Please design the deck under payload and fuel tank, 60 a year. Datum: y aft from the nose, x from the centreline, mm.

It fits between frame faces at y = 386 and 973, and crosses a frame at 735. The shells leave 240 of width. Two 4 mm stringers at x = ±88 support it from y = 386 to 733.

On top of it:
- payload, 10 kg, on four M5 at 140 x 120 round y = 576; nut barrels 6.5
- camera on four M3 at 124 x 50 round y = 425; its 46 lens looks down
- height sensor, 22 lens at y = 477; M3 at (-26, 468) and (26, 486)
- tank, 200 x 296 round y = 835, 0.5 kg plus 73 N of petrol; a 20 wide strap goes round it and the deck at y = 721; the tank's rear end reaches y = 983 and sits in an opening of the rear frame
- tank stop, M3 at x = ±17, y = 678

M3 nut barrels are 4.4. Flight loads reach 3.8 g. Petrol may drip on it.

At 3.8 g the payload pulls with about 370 N and the full tank with 300 N. Each payload screw takes 93 N, only 18 mm from a stringer, so the deck itself bends little there. Plywood 4 mm thick is enough for that. It takes pronged nuts, but needs varnish against petrol.

It is one flat laser-cut sheet, 208 wide. Two tabs of 24 mm at each end pass through the frames, which locates the deck and carries its load without brackets.

The holes follow the equipment: 50 for the camera's lens and 24 for the sensor's, which leaves 2 and 1 mm all round. Notches in the edges at y = 721 let the strap pass.

Between the stringers wood is cut away to save weight. There is one window of 110 x 90 inside the payload's screws, and there are three smaller pairs. Their rounded corners resist splitting.

Under the tank the deck stays whole. No stringers run there, and six windows of 82 x 80 would leave three strips, 44 mm wide in all, to span 236 mm. With 240 N of the tank's load spread on them they would see 7 N m and 60 MPa, about what thin plywood breaks at, and sag by over 10 mm. The rear frame catches the tank's end, but its soft bottom still lies on the deck. The full 208 mm brings the stress down to 13 MPa and the sag to about 4 mm, for some 100 g more.

The model, in CadQuery:

```python
"""Floor. Under the payload bay and the tank."""

import cadquery as cq

PORT, STARBOARD = 1, -1
SIDES = {"port": PORT, "starboard": STARBOARD}
FRAME = 4
TRAY = 4
BATTERY_Z = 296
FLOOR_Z = 262
TAIL_TRAY_Z = 330
FRAMES = {"Trim": (91, None), "Nose": (168, BATTERY_Z), "Front wing": (293, BATTERY_Z), "Payload": (384, BATTERY_Z), "Tank": (735, FLOOR_Z),
          "Middle": (975, None), "Rear wing": (1398, TAIL_TRAY_Z), "Tail": (1492, TAIL_TRAY_Z)}  # y, sill
FRAME_Y = {name: y for name, (y, sill) in FRAMES.items()}
FLOOR_HALF, FLOOR_TABS, FLOOR_TAB = 104, 90, 24
FLOOR_WINDOWS = [(56, 425, 48, 32), (60, 481, 44, 44), (56, 672, 50, 34)]  # x to either side, y, width, length
T_NUT, LARGE_T_NUT = 4.4, 6.5  # barrels of an M3 and an M5 pronged nut
PAYLOAD_Y, PAYLOAD_SCREWS = 576, (140, 120)  # 4 x M5 in a free floor of 208 x 160
TANK = (200, 296, 195)
TANK_Y = 835
TANK_STRAP_Y = 721
STRAP_WIDTH = 20
TANK_STOP_SCREWS = [(-17, 9), (17, 9)]
CAMERA_Y, CAMERA_SCREWS, LENS_D = 425, (124, 50), 46
LIDAR_Y = 477
LIDAR_SCREWS = (52, 18)
LIDAR_D = 22


def spot(place, *point):
    return (place * cq.Location(cq.Vector(*point))).toTuple()[0]


def grid(pitch, y=0):
    return [(i * pitch[0] / 2, y + j * pitch[1] / 2) for j in (-1, 1) for i in (-1, 1)]


TANK_STOP_PLACE = cq.Location(cq.Vector(0, TANK_Y - TANK[1] / 2, FLOOR_Z + TRAY), cq.Vector(0, 0, 1), 180)


def nuts_under(*units):
    return [spot(place, *point)[:2] for place, points in units for point in points]


def window(x, y, width, length, radius):
    return cq.Workplane("XY").center(x, y).rect(width, length).extrude(TRAY).edges("|Z").fillet(radius)


FLOOR_NUTS = grid(CAMERA_SCREWS, CAMERA_Y) + grid(LIDAR_SCREWS, LIDAR_Y)[::3] + nuts_under((TANK_STOP_PLACE, TANK_STOP_SCREWS))

fore, aft = FRAME_Y["Payload"] + FRAME / 2, FRAME_Y["Middle"] - FRAME / 2
floor = (
    cq.Workplane("XY")
    .center(0, (fore + aft) / 2)
    .rect(2 * FLOOR_HALF, aft - fore)
    .extrude(TRAY)
    .rarray(FLOOR_TABS, 1, 2, 1)
    .rect(FLOOR_TAB, aft - fore + 2 * FRAME)
    .extrude(TRAY)
)
floor = floor.cut(
    cq.Workplane("XY")
    .pushPoints([(side * (TANK[0] / 2 + 5), TANK_STRAP_Y) for side in SIDES.values()])
    .rect(10, STRAP_WIDTH + 2)
    .extrude(TRAY)
)
for x, y, width, length in FLOOR_WINDOWS:  # none under the tank, where no stringers run
    for side in SIDES.values():
        floor = floor.cut(window(side * x, y, width, length, 8))
floor = floor.cut(window(0, PAYLOAD_Y, 110, 90, 20))

for points, diameter in [
    ([(0, CAMERA_Y)], LENS_D + 4),
    ([(0, LIDAR_Y)], LIDAR_D + 2),
    (grid(PAYLOAD_SCREWS, PAYLOAD_Y), LARGE_T_NUT),
    (FLOOR_NUTS, T_NUT),
]:
    floor = floor.faces(">Z").workplane(origin=(0, 0, 0)).pushPoints(points).hole(diameter)

result = floor
```
